A delivery robot's hub motor turns about a fixed axle, which carries the wheel's load and reaction torque into a suspension arm. Measured outward from the motor's middle plane, in mm, two 15 × 32 × 9 ball bearings sit at −18 to −9 and 9 to 18, the inner one locating the hub and the outer one sliding against a spring washer 0.8 high; the stator, with an 18 mm bore and a flat 8 from the axis, sits at −1 to 7, a brake and a spacer fill −43 to −18, and the arm's 15 mm bore spans −77 to −43, with an M6 set screw at −60 and a 2.5 washer and 7 mm M14 × 1.5 nut beyond. A 6.5 mm cable must come in from the inboard end and its cores reach the stator just inboard of it, through a pressed-in insulating bush 7 mm outside, 5.6 inside and 4 long; the load is 540 N at 4, the tyre's middle, and 15 N m, and 4,000 are needed a year.

Everything sits on one line, so I turn the axle from C45 bar, with both bearing seats, stator seat, bore and thread in one chucking, and grind the seats.

The cable asks for an 8 mm bore. It ends at the middle plane, and a 7 mm cross hole at −4.5 lets the cores out beside the stator, with its mouth chamfered for the bush. That lines the 4 mm of wall between flat and bore, but ends 4 mm from the axis, while on the hole's flanks the steel edge inside runs on to √(4² − 3.5²) = 1.9 mm. The bush leaves that edge bare, so it must be brushed round through the bore before the bush goes in, or it could chafe the cores. Bending is worst at the arm's face: 540 N × 47 mm = 25 N m, on a 15 mm tube with an 8 mm bore (304 mm³), gives 83 MPa. C45 carries that easily.

The stator's seat is 18 mm across, so its inboard end is also the shoulder for the locating bearing. A small collar outboard backs the spring washer, and the outer seat is slightly smaller, so that its bearing can slide.

Torque enters at a flat 8 mm from the axis and leaves at another, 6.5 mm from it and 12 long, under the set screw.

CAD program (CadQuery, mm):

```python
"""Axle. Hollow for the motor's leads; the torque comes in at the stator's flat and leaves at the set screw's."""

import math
import cadquery as cq

LEAD_IN = 0.4  # at the mouths of reamed seats
WHEEL_X = 167
AXLE_D, AXLE_SEAT_D, AXLE_BORE, AXLE_THREAD, AXLE_END, AXLE_FLAT, STATOR_FLAT, LEAD_HOLE_AT = 15, 18, 8, 14, -89, 6.5, 8, -4.5
LEAD_HOLE_D = 7
WHEEL_BEARING = (15, 32, 9)
BEARING_SPAN = 18
BEARING_FLOAT = 0.8  # a wave washer fills it, and the outer bearing slides on the axle
ARM_X = 107
ARM_W = 34


def tand(angle):
    return math.tan(math.radians(angle))


STATOR_FIT, AXLE_TIP = 0.03, BEARING_SPAN / 2 + WHEEL_BEARING[2]
ARM_AT = ARM_X - WHEEL_X
THREAD_END = ARM_AT - ARM_W / 2 + 2


def axle_profile():
    r, seat, half, thread = AXLE_D / 2, (AXLE_SEAT_D + STATOR_FIT) / 2, BEARING_SPAN / 2, AXLE_THREAD / 2
    inboard = [(thread - 1, AXLE_END), (thread, AXLE_END + 1), (thread, THREAD_END), (r - 0.015, THREAD_END + 1), (r - 0.015, -half - WHEEL_BEARING[2] - 2), (r, -half - WHEEL_BEARING[2] - 1), (r, -half), (seat - 0.4, -half), (seat, -half + 1), (seat, half - 2)]
    collar, slide = half - BEARING_FLOAT, r - 0.01
    outboard = [(seat + 1, half - 2), (seat + 1, collar), (slide, collar), (slide, AXLE_TIP - 0.6), (slide - 0.6, AXLE_TIP)]
    return inboard, outboard


inboard, outboard = axle_profile()
axle = (
    cq.Workplane("XZ")
    .polyline([(AXLE_BORE / 2, AXLE_END + 0.7), (AXLE_BORE / 2 + 0.7 * tand(30), AXLE_END), *inboard, *outboard, (0, AXLE_TIP), (0, -1 + AXLE_BORE / 2 * tand(20)), (AXLE_BORE / 2, -1)])
    .close()
    .revolve(360, (0, 0), (0, 1))
)

set_screw_flat = cq.Workplane("XY", origin=(AXLE_FLAT, 0, ARM_AT)).box(10 - AXLE_FLAT, 20, 12, centered=(False, True, True))
stator_flat = cq.Workplane("XY", origin=(STATOR_FLAT, 0, -BEARING_SPAN / 2)).box(12 - STATOR_FLAT, 20, BEARING_SPAN - 2, centered=(False, True, False))

result = (
    axle.cut(set_screw_flat)
    .cut(stator_flat)
    .copyWorkplane(cq.Workplane("YZ", origin=(STATOR_FLAT, 0, 0)))
    .pushPoints([(0, LEAD_HOLE_AT)])
    .cskHole(LEAD_HOLE_D, LEAD_HOLE_D + 2 * LEAD_IN, 90, depth=STATOR_FLAT)
)
```
